When a battery module is pushed into its rack, a data plug on its rear finds a socket, and this part holds the four sockets of one rack, one above the other. The sockets stand at heights 232, 387.6, 543.2 and 698.7 above the pad, 70 mm right of the rack's middle; each has a body of 26 x 16 mm, which must float 2 mm to each side, and a flange of 36 x 22 mm in front that passes on the plug's push. Two steel cross rails, 24 high, with their lower edges at heights 287 and 753.7, offer a flat rear face to be welded to. In one rack an M5 earth screw enters from the front at height 345, and the modules' contact shrouds pass from 116 mm right of the middle outward. It works inside an outdoor cabinet that may see dew, and 600 are needed a year.

Four sockets in line, on two rails with flat faces, need no more than a flat strip: 44 mm wide, 571 mm long, of 2 mm S235. Mild steel welds to the rails, and the strip is zinc plated together with the finished rack. At 600 a year the turret punches it complete, with no bend.

Each cut-out is 30 x 16.6 mm. That gives the 26 mm body its 2 mm of float to each side, but only 0.3 mm up and down. The 36 mm flange still laps the sheet by 1 mm at the end of its float, so the plug's push always lands on steel. Beside each cut-out 7 mm of strip remains.

The upper end is level with the upper rail's top edge. The lower end reaches 80 mm below the lower rail, to take in the lowest socket. The M5 earth thread is drawn 1.8 mm to the rear as a collar, since the bare sheet would give only 2.5 turns.

The part in CadQuery (millimetres):

```python
"""Data strip."""

import cadquery as cq

SHEET = 2
U = 44.45
BAY_Z = [172 + k * 3.5 * U for k in range(4)]
RACK_REAR = 470
STRIP_EARTH_Z = 345
REAR_RAIL_Z = (BAY_Z[0] + 115, BAY_Z[3] + 115)
RAIL_H = 24
JAW_Z = 60
DATA_X = 70
COLLAR_H = {3: 1.2, 4: 1.4, 5: 1.8, 6: 2, 8: 3.4}

bottom, top = BAY_Z[0] + 35, REAR_RAIL_Z[1] + RAIL_H

result = (
    cq.Workplane("XZ", origin=(DATA_X, RACK_REAR, 0))
    .moveTo(0, (bottom + top) / 2)
    .rect(44, top - bottom)
    .extrude(SHEET)
    .pushPoints([(0, z + JAW_Z) for z in BAY_Z])
    .rect(30, 16.6)
    .cutBlind(SHEET)
)

# earth screw
earth = cq.Workplane("XZ", origin=(DATA_X, RACK_REAR, STRIP_EARTH_Z))
result = result.union(earth.circle((5 + SHEET) / 2).extrude(-COLLAR_H[5]))
result = result.cut(earth.circle(5 / 2).extrude(2 * SHEET, both=True))
```
